On a spraying multicopter, each arm tube is held at two places between two flat hub plates. Design the piece that grips it; two identical ones, above and below the tube, make one grip.

- Tube: 38.1 mm outside, bare metal, axis midway between the plates.
- Plates: inner faces 44 mm apart.
- Two M4 bolts pass through both plates, 25 mm to each side of the tube's axis. Tightening them must squeeze the tube.
- At the inner grip, a third M4 bolt runs upright through plates and tube on the axis, and must locate the tube. The outer grip has none, but should use the same piece.
- The tube ends 10 mm inboard of the inner grip's bolt line.
- Load: up to 1.6 kN, up or down, at one grip.
- Wet with farm chemicals.
- 3,600 a year.

The plates supply the clamping force, so the piece only has to fill the space between plate and tube and leave room to close. I make it a half block, 60 mm wide and 10 mm along the tube. It ends 0.5 mm short of the tube's middle, so a pair stands 1 mm apart and the bolts load the tube, not the joint.

The saddle has the tube's own 38.1 mm diameter. At 1.6 kN the bearing pressure is 1,600 / (38.1 x 10) = 4.2 MPa. The crown is 2.95 mm thick and lies flat on the plate, which backs it up.

The two side holes are 4.5 mm, for easy assembly. The middle one is 4.1 mm, because that bolt locates. Every piece has it, so one part serves both grips.

The profile is constant, so it is milled from 6061-T6 flat bar, faced to thickness and drilled in a jig. Anodising protects it from the chemicals.

CAD program (build123d, mm):

```python
"""Root clamp. The upper half. Two of them stand apart on the tube, so that the bolts through the plates draw them tight on it."""

from build123d import *

CLEARANCE = {3: 3.4, 4: 4.5, 5: 5.5, 6: 6.6}
FIT_HOLE = 4.1  # for an M4 screw that locates
TUBE_D = 38.1
HUB_HALF = 22
ROOT_CLAMP_W, ROOT_CLAMP_T, ROOT_BOLT_Y, ROOT_GAP = 60, 10, 25, 1


def along(x, y=0, z=0):
    """The plane of a hole that runs along +x."""
    return Plane((x, y, z), x_dir=(0, 1, 0), z_dir=(1, 0, 0))


def outline(corners, plane=Plane.XY):
    """A sketch through corners (u, v) or (u, v, radius)."""
    with BuildSketch() as flat:
        with BuildLine():
            Polyline(*[c[:2] for c in corners], close=True)
        make_face()
        for u, v, radius in (c for c in corners if len(c) > 2):
            fillet(flat.vertices().sort_by_distance((u, v, 0))[0], radius)
    return plane * flat.sketch


half = ROOT_CLAMP_W / 2
with BuildPart() as clamp:
    with BuildSketch(along(0)):
        add(outline([(-half, ROOT_GAP / 2), (half, ROOT_GAP / 2), (half, HUB_HALF, 1), (-half, HUB_HALF, 1)]))
        Circle(TUBE_D / 2, mode=Mode.SUBTRACT)
    extrude(amount=ROOT_CLAMP_T / 2, both=True)
    with GridLocations(1, 2 * ROOT_BOLT_Y, 1, 2):
        Hole(CLEARANCE[4] / 2)
    Hole(FIT_HOLE / 2)

result = clamp.part
```
